Turned by hand, this piece closes the clamp that holds a jockey wheel's 48 mm tube to a trailer. All depths are from the jaw's front face: a 4 mm washer lies on it, with a welded-on collar of 10.1 mm bore and 5 mm height above that; behind it an M10 x 1.5 nut begins at 47.8 mm and is 22 mm deep, and the drawbar's face is at 71 mm. The tube's axis runs 38 mm behind the face and 30 mm to the side of the nut's axis. A soft grip with a 9.8 mm bore, 37 mm deep, is pushed on the free end and must not pull off. The hand gives up to 150 N, and 100 N should make about 3.8 kN. 60,000 a year, outdoors.

One piece of 10 mm S355 rod can be both screw and handle, which saves a joint. It is threaded at one end, upset at the other and bent once, then zinc plated with its collar.

The shank passes the tube with 30 − 24 − 5 = 1 mm to spare, so it can't be much thicker. When the clamp is tight, its tip lies 68 mm behind the jaw's face: about 20 mm is in the nut, and 3 mm remains to the drawbar. The thread is 30 mm long, which leaves nearly 10 mm of it in front of the nut, more than those 3 mm of tightening can use.

The arm is 91 mm long and bent by 75 degrees, so it leans away from the jaw and leaves room for the fingers. Its end sweeps a radius of 88 mm. The bend has a centre-line radius of 12 mm. An 11 mm bead near the end bites into the grip.

The part in FreeCAD (millimetres):

```python
"""Lever screw. The bead at the end of its arm bites into the grip.

The origin is the middle of the threaded tip, 68 mm behind the jaw's front face
when the clamp is tight; z points out of the jaw, towards the hand.
"""

import math

import FreeCAD as App
import Part
from FreeCAD import Vector

ROD_D, ROD_BEND, ROD_CHAMFER = 10, 12, 1
LEVER_SHANK = 104
LEVER_ARM = 91
LEVER_BEND = 75
BEAD_D = 11
BEAD_H = 2


def bent_rod(shank, arm, bend):
    """Rod that rises from the origin and is bent in the xz plane."""
    dx, dz = math.sin(math.radians(bend)), math.cos(math.radians(bend))
    half = math.radians(bend / 2)
    setback = ROD_BEND * math.tan(half)
    bend_start = Vector(0, 0, shank - setback)
    bend_mid = bend_start + Vector(1 - math.cos(half), 0, math.sin(half)) * ROD_BEND
    bend_end = Vector(setback * dx, 0, shank + setback * dz)
    path = Part.Wire(
        [
            Part.LineSegment(Vector(0, 0, 0), bend_start).toShape(),
            Part.Arc(bend_start, bend_mid, bend_end).toShape(),
            Part.LineSegment(
                bend_end, Vector(arm * dx, 0, shank + arm * dz)
            ).toShape(),
        ]
    )
    profile = Part.Wire(Part.makeCircle(ROD_D / 2))
    rod = path.makePipeShell([profile], True, False)
    end_edges = [
        edge
        for face in rod.Faces
        if isinstance(face.Surface, Part.Plane)
        for edge in face.Edges
    ]
    return rod.makeChamfer(ROD_CHAMFER, end_edges)


arm_dir = Vector(
    math.sin(math.radians(LEVER_BEND)), 0, math.cos(math.radians(LEVER_BEND))
)
arm_end = Vector(0, 0, LEVER_SHANK) + arm_dir * LEVER_ARM
bead = Part.makeCylinder(
    BEAD_D / 2, BEAD_H, arm_end - arm_dir * (ROD_CHAMFER + BEAD_H), arm_dir
)
screw = bent_rod(LEVER_SHANK, LEVER_ARM, LEVER_BEND).fuse(bead).removeSplitter()

result = screw
Part.show(result)
```
